Fixed axle of a geared hub motor. Datum: the tyre's middle plane, outboard positive, in mm.

- Wheel carrier, bore 20.02: -128 to -68. Washer and M16 x 1.5 nut beyond it.
- Torque plate, slot 16.5 wide: -68 to -63.2.
- Lip seal and bearing 6205, both on 25: -62.5 to -40.
- Stator, bore 25, key 6 x 6 x 12: -30 to -17.
- Spacer, bore 25.1: -17 to 6.5. Then a 0.5 shim, on which the next bearing rests.
- Bearing 6005, bore 25: 7 to 19. Then a 0.5 shim and a 25 x 1.2 circlip. It is pushed on from outboard.
- Planet carrier, flats 21.04 apart, little play: 35 to 46.8.
- Bearing 6204, bore 20: 47 to 61.
- Three leads, 4.5, 2 and 2 across, enter at the inboard end and leave between -40 and -30.
- Load: 770 N down and 615 N sideways at the road, 178 below; 50 N m of torque.
- 60 a year.

At the carrier's face the axle bends with 770 x 0.068 + 615 x 0.178 = 162 N m. There it is 20 mm across, with flats and a 10 mm bore for the leads, which gives about 227 MPa. Mild steel has nothing left for shocks, so it is 42CrMo4, turned, milled, hardened and ground.

Between -40 and -30 a 31.75 mm collar is the shoulder for both the inner bearing and the stator. The bore ends there, and an 8 mm cross hole lets the leads out where the metal is thickest.

Outboard, but for the circlip's groove, the diameter only falls, from 25 to 24 to 20 mm, so the parts there slide on from that end. The planet carrier's flats are ground to 20.92 mm after hardening, which leaves 0.12 mm of play. Flats 16.2 mm apart key the torque plate.

The relief behind the thread leaves only 1.9 mm of wall round the bore, so the nut's torque must be limited.

CAD program (build123d, mm):

```python
"""Axle."""

import math
from build123d import *

PLATE_5 = 4.76
WALL = 3
COWL_HALF = 71
HUB_HALF = 40
PLATE_Z = WALL - COWL_HALF
NUT_Z = -128
AXLE_END = -153
AXLE_FLATS = 16.2
SHOULDER_Z = PLATE_Z + PLATE_5
COLLAR_Z = -30
OUTER_BEARING_Z = 47
OUTER_SHOULDER_Z, ROTOR_SEAT = OUTER_BEARING_Z - 0.2, 25  # the hub's end float; h5, a push fit for the standing ring of the rotor's bearing
WEB_Z = -17
SUN_Z = 19
PLANET_HUB_Z = 35
SHIM_T = 0.5
CLIP_T = 1.2
CLIP_GROOVE_D = 23.9
CLIP_GROOVE_W = 1.3
CLIP_TOP, SEAT_END = SUN_Z + SHIM_T + CLIP_T, SUN_Z + 4
KEY_W = 6
KEY_L = 12
KEY_SINK = 3.5
PLANET_FLATS = 21
LEAD_D = 10
KEYWAY_W = KEY_W - 0.03  # P9
GROUND_FLATS = PLANET_FLATS - 0.08
KEY_Z = (COLLAR_Z + WEB_Z) / 2
RELIEF_R = 6.9
AXLE = ((0, AXLE_END), (8, AXLE_END, -1.2), (8, NUT_Z - 1), (RELIEF_R, NUT_Z - 1), (RELIEF_R, NUT_Z + 2), (9.99, NUT_Z + 2, -0.5), (9.99, SHOULDER_Z), (12.5, SHOULDER_Z, -0.5), (12.5, -HUB_HALF), (15.875, -HUB_HALF), (15.875, COLLAR_Z), (ROTOR_SEAT / 2, COLLAR_Z), (ROTOR_SEAT / 2, SEAT_END - 0.5), (12, SEAT_END), (12, OUTER_SHOULDER_Z, -0.4), (10, OUTER_SHOULDER_Z), (10, 61, -0.5), (0, 61))
HOME, TURNED, FLIPPED = Location(), Rot(0, 0, 180), Rot(180, 0, 0)
LOW = (Align.CENTER, Align.CENTER, Align.MIN)
CORNER = (Align.MIN, Align.MIN, Align.MIN)
CUT = Mode.SUBTRACT


def block(x0, x1, y0, y1, z0, z1, mode=Mode.ADD):
    """A box between two faces on each axis."""
    with Locations((min(x0, x1), min(y0, y1), min(z0, z1))):
        return Box(abs(x1 - x0), abs(y1 - y0), abs(z1 - z0), align=CORNER, mode=mode)


def rod(d, z0, z1, mode=Mode.ADD):
    """A cylinder along z between two faces."""
    with Locations((0, 0, min(z0, z1))):
        return Cylinder(d / 2, abs(z1 - z0), align=LOW, mode=mode)


def rounded(corners):
    """For each corner (u, v): where its edge arrives, the middle of its arc, and where the next edge leaves.
    A third number is the corner's radius, or below 0 its chamfer."""
    points, stops = [Vector(c[:2]) for c in corners], []
    for k, (point, corner) in enumerate(zip(points, corners)):
        back, on = (points[k - 1] - point).normalized(), (points[(k + 1) % len(points)] - point).normalized()
        size, half = corner[2] if len(corner) > 2 else 0, math.radians(back.get_angle(on)) / 2
        reach = size / math.tan(half) if size > 0 else -size
        middle = point + (back + on).normalized() * (size / math.sin(half) - size) if size > 0 else None
        stops.append((point + back * reach, middle, point + on * reach))
    return stops


def face_through(stops):
    edges = []
    for (start, middle, end), following in zip(stops, [*stops[1:], stops[0]]):
        if (end - start).length > 1e-6:
            edges.append(Edge.make_line(start, end) if middle is None else Edge.make_three_point_arc(start, middle, end))
        if (following[0] - end).length > 1e-6:
            edges.append(Edge.make_line(end, following[0]))
    face = Face(Wire(edges))
    return face if face.normal_at().Z > 0 else -face


def outline(*corners):
    """A face through corners, which may be rounded or chamfered."""
    return face_through(rounded(corners))


def turned(*profile, mode=Mode.ADD):
    """A profile (radius, z) revolved about z."""
    return add(Solid.revolve(Plane.XZ * outline(*profile), 360, Axis.Z), mode=mode)


def sleeve(bore, outside, z0, z1, edge=0):
    """The profile of a ring, with chamfered edges."""
    return [(bore / 2, z0, -edge), (outside / 2, z0, -edge), (outside / 2, z1, -edge), (bore / 2, z1, -edge)]


def drilled(d, depth):
    """A blind hole down z that ends in the drill's point."""
    turned((0, 0), (d / 2, 0), (d / 2, -depth), (0, -depth - 0.3 * d), mode=CUT)


def facing(point, z, x=None):
    """A place at a point, with its z along a direction."""
    return (Plane(origin=point, x_dir=x, z_dir=z) if x else Plane(origin=point, z_dir=z)).location


with BuildPart() as axle:
    turned(*AXLE)
    turned(*sleeve(CLIP_GROOVE_D, 2 * ROTOR_SEAT, CLIP_TOP - CLIP_GROOVE_W, CLIP_TOP), mode=CUT)
    with Locations(HOME, TURNED):
        block(AXLE_FLATS / 2, 20, -20, 20, AXLE_END, SHOULDER_Z, CUT)
        block(GROUND_FLATS / 2, 20, -20, 20, PLANET_HUB_Z, OUTER_BEARING_Z, CUT)
    with BuildSketch(Plane.YZ.offset(12.5 - KEY_SINK)):
        with Locations((0, KEY_Z)):
            SlotOverall(KEY_L, KEYWAY_W, rotation=90)
    extrude(amount=KEY_W, mode=CUT)
    with Locations(Pos(0, 0, AXLE_END) * FLIPPED):
        drilled(LEAD_D, COLLAR_Z - AXLE_END)
    with Locations(facing((0, 0, (COLLAR_Z - HUB_HALF) / 2), (0, 1, 0))):
        rod(8, 0, 20, CUT)  # the leads come out through the collar; the resin that seals the bore round them isn't drawn

result = axle.part
```
